A small brushed motor drives the gear train of a model servo, and this is the first gear. Heights are from the motor's front face. The shaft is 1.0 mm in diameter, ends at 3.5 mm, and has a straight knurl of 1.1 mm between 2.0 and 3.2. The deck around it ends at 1.8. The mating wheel has 34 teeth of module 0.3 with a profile shift of −0.4, lies between 2.35 and 3.15, and turns on an axis 6.33 mm away. At least 4 to 1 is wanted here. The motor stalls at 4 mN m and runs at about 10,400 rpm, in grease.

Eight teeth against 34 give 4.25 to 1; nine would fall short of 4. So few teeth would be badly undercut, so I shift the profile by +0.5. Together with the wheel's −0.4 this gives the 6.33 mm centre distance. The shift also thickens the root: it is 1.95 mm across, which leaves 0.42 mm of metal round the knurl.

At stall the tooth force is 4 mN m / 1.2 mm = 3.3 N, or about 46 MPa at the root over the wheel's 0.8 mm face. Free-cutting brass is ample, and is turned and hobbed from rod quickly.

The pinion is 1.5 mm long, from 2.0 to 3.5 mm. It clears the deck by 0.2 mm, covers the whole knurl and overlaps the wheel by 0.35 mm on both sides. A small lead-in at the lower end of the bore starts it straight on the shaft.

The model, in CadQuery:

```python
"""Motor pinion. z = 0 is its lower end, 2.0 above the motor's front face."""

import cadquery as cq
from math import acos, cos, pi, radians, sin, tan

SMALL_LEAD_IN = 0.15
MODULE = 0.3
MOTOR_PINION = (8, 0.5, 3.2, 0.02)
PRESSURE_ANGLE = 20
MOTOR_PINION_L = 1.5
MOTOR_SHAFT_D = 1.0


def polar(radius, angle):
    return radius * cos(angle), radius * sin(angle)


def teeth(gear):
    """Involute outline with rounded roots and a tooth on +x."""
    count, shift, outside, backlash = gear
    pitch_r, alpha = MODULE * count / 2, radians(PRESSURE_ANGLE)
    base_r, tip_r, root_r = pitch_r * cos(alpha), outside / 2, pitch_r + MODULE * (shift - 1.25)
    thickness = MODULE * (pi / 2 + 2 * shift * tan(alpha)) - backlash

    def half(radius):
        roll = acos(min(base_r / radius, 1))
        return thickness / (2 * pitch_r) + tan(alpha) - alpha - tan(roll) + roll

    round_r = root_r + 0.25 * MODULE
    middle_r = (base_r + tip_r) / 2
    step = 2 * pi / count
    outline = cq.Workplane("XY").moveTo(*polar(base_r, -half(base_r)))
    for k in range(count):
        at = k * step
        outline = (
            outline
            .threePointArc(polar(middle_r, at - half(middle_r)), polar(tip_r, at - half(tip_r)))
            .threePointArc(polar(tip_r, at), polar(tip_r, at + half(tip_r)))
            .threePointArc(polar(middle_r, at + half(middle_r)), polar(base_r, at + half(base_r)))
            .lineTo(*polar(round_r, at + half(round_r)))
            .threePointArc(polar(root_r, at + step / 2), polar(round_r, at + step - half(round_r)))
            .lineTo(*polar(base_r, at + step - half(base_r)))
        )
    return outline.close()


r = MOTOR_SHAFT_D / 2
bore = (
    cq.Workplane("XZ")
    .polyline([
        (0, 0),
        (r + SMALL_LEAD_IN, 0),
        (r, SMALL_LEAD_IN),
        (r, MOTOR_PINION_L),
        (0, MOTOR_PINION_L),
    ])
    .close()
    .revolve(360, (0, 0), (0, 1))
)

result = teeth(MOTOR_PINION).extrude(MOTOR_PINION_L).cut(bore)
```
